Two of these hold a battery pack down on the hatch of a wheeled robot. Take the middle of the pack's footprint, on the hatch's upper face, as datum.

- Pack: 136 mm wide, 160 long, 75 high, 3.2 kg. The straps cross it lengthwise, 42 mm either side of the middle.
- A 3 mm foam pad, 20 wide and 140 long, lies between each strap and the pack, and should be squeezed to 2.
- The hatch has M4 nuts 94 mm before and behind the middle, on each strap's line.
- Everything must pass an opening that allows 106 mm each way from the middle, and stay under 85 mm high.
- Bumps of 3 g can throw the pack upward.
- 80 a year.

A webbing strap would need a buckle and could slacken, so I bend a bridge from 2 mm 5052 sheet, 20 mm wide to match the pad. Its underside stands 77 mm above the hatch: 75 for the pack and 2 for the squeezed foam. The height sets the clamping, and the fitter has nothing to adjust.

The legs stand 164 mm apart inside, 2 mm clear of the pack at each end. Feet turn outward to 102 mm from the middle, inside the 106 allowed, each with a 4.5 mm hole at 94.

At 3 g the pack lifts with 3.2 × 9.81 × 3 = 94 N, 47 N a strap. Taken as a plain beam, the bridge sees 47 × 0.164 / 8 = 0.96 N m. Over 13.3 mm³ that is 72 MPa, well under the sheet's yield of about 190 MPa.

CAD program (build123d, mm):

```python
"""Battery strap. The origin lies on the hatch's upper face, at the middle of the strap: 42 mm to the side of the pack's middle. y runs along the strap."""

import math
from build123d import *

THIN = 2
FOAM_GAP = 2
LIP = 22
BATTERY = (136, 160, 75)
STRAP_W = 20
STRAP_SCREW_Y = 94
CLEAR = {1.6: 1.8, 3: 3.4, 4: 4.5, 5: 5.5, 6: 6.6, 8: 9}  # ISO 273 medium
Y = Vector(0, 1, 0)
Z = Vector(0, 0, 1)
DOWN = (Align.CENTER, Align.CENTER, Align.MAX)
BOTH = (-1, 1)


def sin(angle):
    return math.sin(math.radians(angle))


def cos(angle):
    return math.cos(math.radians(angle))


def tan(angle):
    return math.tan(math.radians(angle))


def outline(points):
    """A polygon; a third number rounds that corner."""
    area = sum(p[0] * q[1] - p[1] * q[0] for p, q in zip(points, points[1:] + points[:1]))
    with BuildSketch() as sketch:
        Polygon(*[p[:2] for p in (points if area > 0 else points[::-1])], align=None)
        for p in points:
            if len(p) > 2:
                fillet(sketch.vertices().sort_by_distance((p[0], p[1], 0))[0], p[2])
    return sketch.sketch


def pad(sketch, plane, amount, mode=Mode.ADD):
    """Extrudes a sketch from a plane, or from that height."""
    plane = plane if isinstance(plane, Plane) else Plane.XY.offset(plane)
    extrude(plane * sketch, amount, dir=plane.z_dir, mode=mode)


def block(x, y, z, mode=Mode.ADD):
    with Locations((min(x), min(y), min(z))):
        Box(*(abs(b - a) for a, b in (x, y, z)), align=Align.MIN, mode=mode)


def drill(places, d, depth):
    with Locations(*places):
        Cylinder(d / 2, depth, align=DOWN, mode=Mode.SUBTRACT)


def fold(a, b, out, up, leg, t, angle=90):
    """Bends a flange along a to b, the outside corner, with an inner radius of t and a relief at each end. Gives the plane of its outer face: x along the bend, y along the leg."""
    a, b, back = Vector(a), Vector(b), 2 * t * tan(angle / 2)
    if (b - a).dot(out.cross(up)) < 0:
        a, b = b, a
    along, width = (b - a).normalized(), (b - a).length
    section = Plane(origin=a - out * back, x_dir=out, z_dir=along)
    pad(outline([(0, 0), (back + t, 0), (back + t, t), (0, t)]), section.offset(-t), width + 2 * t, Mode.SUBTRACT)
    arc = lambda r: [(r * sin(angle * f), 2 * t - r * cos(angle * f)) for f in (0, 0.5, 1)]
    tip = lambda r: (arc(r)[2][0] + (leg - back) * cos(angle), arc(r)[2][1] + (leg - back) * sin(angle))
    with BuildSketch(mode=Mode.PRIVATE) as flange:
        with BuildLine():
            ThreePointArc(*arc(2 * t))
            Polyline(arc(2 * t)[2], tip(2 * t), tip(t), arc(t)[2])
            ThreePointArc(*arc(t)[::-1])
            Line(arc(t)[0], arc(2 * t)[0])
        make_face()
    pad(flange.sketch, section, width)
    return Plane(origin=b, x_dir=-along, z_dir=out * sin(angle) - up * cos(angle))


length, height = BATTERY[1], BATTERY[2] + FOAM_GAP
half, top = length / 2 + 2 * THIN, height + THIN
with BuildPart() as strap:
    block((-STRAP_W / 2, STRAP_W / 2), (-half, half), (height, top))
    for s in BOTH:
        fold((-STRAP_W / 2, s * half, top), (STRAP_W / 2, s * half, top), Y * s, -Z, top, THIN)
        fold((-STRAP_W / 2, s * (half - THIN), 0), (STRAP_W / 2, s * (half - THIN), 0), -Z, Y * s, LIP - 2, THIN)
    drill([Location((0, s * STRAP_SCREW_Y, THIN)) for s in BOTH], CLEAR[4], THIN)

result = strap.part
```
